- 8,000 a year, for a collet chuck that runs at 12,000 rpm in coolant.
- The nut presses an ER32 collet into its seat, and pulls it out again when undone.
- All positions are measured back from the nut's front face.
- Collet: its 30 degree a side cone bears from 0.6 mm (27 mm across) to 4.9 mm (32 mm across). Its head is 33 mm across and ends by 6.8 mm; an extraction groove follows.
- Chuck nose: thread M40 x 1.5, 16 mm long; its end lies between 8.6 and 13 mm while a collet grips.
- Spanner: ER32 UM, for a round nut of 50 mm with six slots about 3 mm deep and 7 mm wide.
- Loads: 170 N m of tightening, 26 kN of thrust on the cone, 3 kN of pull on extraction.

Between the collet's head at 6.8 mm and the nose at 8.6 mm there is room for a lip 1.2 mm thick. Its 32.8 mm bore sits 1.2 mm off centre, so one side hooks 1.3 mm behind the head and the collet can be tilted in. An undercut ahead of the lip gives the milling cutter its run-out.

The spanner slots leave a wall of only 1.7 mm over the thread relief. A hardened case from both sides would make that brittle, so the nut is 42CrMo4 at about 42 HRC throughout. The thrust pulls on about 550 mm² there, or 47 N/mm².

The blank is forged with its slots, which saves six milling cuts a nut. Their walls and floors have 3 degrees of draft, and each slot ends in a ramp short of the rear face. Four 2 mm holes in the rear face balance the lip. The cone is ground after hardening.

The model, in OpenSCAD:

```openscad
// Clamping nut.

$fn = 96;
eps = 0.01;

CHAMFER = 1;
THREAD_SINK = 0.3;  // countersink beyond an inside thread's major diameter
NOSE_D = 40;
DRILL_POINT = 118;
NUT_D = 50;
NUT_L = 22.5;
NUT_FACE_D = 40;
BEVEL_ANGLE = 35;
BEVEL_ROUND = 2;
BEVEL_L = (NUT_D - NUT_FACE_D) / 2 * tan(BEVEL_ANGLE);
MOUTH_D = 27;
RIM_D = 28.5;
RIM_L = 0.4;
CONE_START = 0.6;
CONE_END = 4.9;
CONE_ANGLE = 30;
CONE_D = MOUTH_D + 2 * (CONE_END - CONE_START) * tan(CONE_ANGLE);
UNDERCUT_D = 36;
LIP_FRONT = 6.8;
LIP_BACK = 8;
LIP_D = 32.8;  // the collet's head, 33 across, clicks through it
LIP_OFFSET = 1.2;
LIP_CHAMFER = 0.4;
NUT_RELIEF_D = 40.5;
NUT_RELIEF_W = 3;
NUT_BALANCE_D = 2;  // holes in the rear face that balance the lip
NUT_BALANCE_DEPTH = 5;
NUT_BALANCE_R = 22.3;
NUT_BALANCE_ANGLES = [135, 165, 195, 225];
SPANNER_SLOTS = 6;
SPANNER_W = 7.6;
SPANNER_FLOOR = 21.5;
SPANNER_L = 15;
SPANNER_DRAFT = 3;
SPANNER_RAMP = 40;
SPANNER_CROWN = 7;
SPANNER_FILLET = 0.8;

function drill_point(diameter) = diameter / 2 / tan(DRILL_POINT / 2);

// A blind hole along +z that ends in the drill's point.
module drilled(diameter, depth) {
    rotate_extrude()
        polygon([[0, -eps], [diameter / 2, -eps], [diameter / 2, depth], [0, depth + drill_point(diameter)]]);
}

// Cross-section of the spanner slot's rib at a depth below the front face.
module rib_section(depth) {
    slope = tan(SPANNER_DRAFT);
    floor_x = SPANNER_FLOOR + depth * slope;
    half_w = SPANNER_W / 2 - depth * slope;
    back = SPANNER_FLOOR + SPANNER_W;
    translate([0, 0, -depth])
        linear_extrude(eps)
            hull() {
                for (side = [-1, 1])
                    translate([floor_x + SPANNER_FILLET, side * (half_w - SPANNER_FILLET)])
                        circle(SPANNER_FILLET);
                translate([back - 1, -half_w])
                    square([1, 2 * half_w]);
            }
}

// The rib of the forging die that forms one slot: drafted walls and floor, and a crowned ramp at the blind end.
module spanner_slot() {
    difference() {
        hull() {
            rib_section(0);
            rib_section(NUT_L);
        }
        translate([SPANNER_FLOOR + SPANNER_L * tan(SPANNER_DRAFT), 0, -SPANNER_L])
            rotate([0, -SPANNER_RAMP, 0])
                translate([-SPANNER_CROWN, 0, 0])
                    cylinder(r = SPANNER_CROWN, h = NUT_L, center = true);
    }
}

outside = NUT_D / 2;
major = NOSE_D / 2;
thread_end = -LIP_BACK - NUT_RELIEF_W;

module outline() {
    intersection() {
        // Rounded bevel
        offset(r = BEVEL_ROUND) offset(delta = -BEVEL_ROUND)
            polygon([[-outside, -2 * NUT_L], [outside, -2 * NUT_L], [outside, -BEVEL_L],
                     [NUT_FACE_D / 2, 0], [-outside, 0]]);
        // Rear face and its chamfer
        polygon([[0, -NUT_L], [outside - CHAMFER, -NUT_L], [outside + eps, -NUT_L + CHAMFER + eps],
                 [outside + eps, eps], [0, eps]]);
    }
}

difference() {
    rotate_extrude() outline();

    // Mouth, cone for the collet's nose, and undercut
    rotate_extrude()
        polygon([[0, -LIP_FRONT], [UNDERCUT_D / 2, -LIP_FRONT], [UNDERCUT_D / 2, -CONE_END], [CONE_D / 2, -CONE_END],
                 [MOUTH_D / 2, -CONE_START], [MOUTH_D / 2, -RIM_L], [RIM_D / 2, 0], [RIM_D / 2, eps], [0, eps]]);

    // Thread and its relief
    rotate_extrude()
        polygon([[0, -NUT_L - eps], [major + THREAD_SINK, -NUT_L - eps], [major + THREAD_SINK, -NUT_L],
                 [major, THREAD_SINK - NUT_L], [major, thread_end], [NUT_RELIEF_D / 2, thread_end],
                 [NUT_RELIEF_D / 2, -LIP_BACK], [0, -LIP_BACK]]);

    // Off-centre bore, which leaves the extractor lip, with a lead-in for the collet's head
    translate([LIP_OFFSET, 0, -LIP_BACK - eps]) {
        cylinder(d = LIP_D, h = LIP_BACK - LIP_FRONT + 2 * eps);
        cylinder(r1 = LIP_D / 2 + LIP_CHAMFER + eps, r2 = LIP_D / 2, h = LIP_CHAMFER + eps);
    }

    // Balancing holes, behind the wide side of the lip
    for (angle = NUT_BALANCE_ANGLES)
        rotate([0, 0, angle])
            translate([NUT_BALANCE_R, 0, -NUT_L])
                drilled(NUT_BALANCE_D, NUT_BALANCE_DEPTH);

    // Spanner slots
    for (i = [0 : SPANNER_SLOTS - 1])
        rotate([0, 0, i * 360 / SPANNER_SLOTS])
            spanner_slot();
}
```
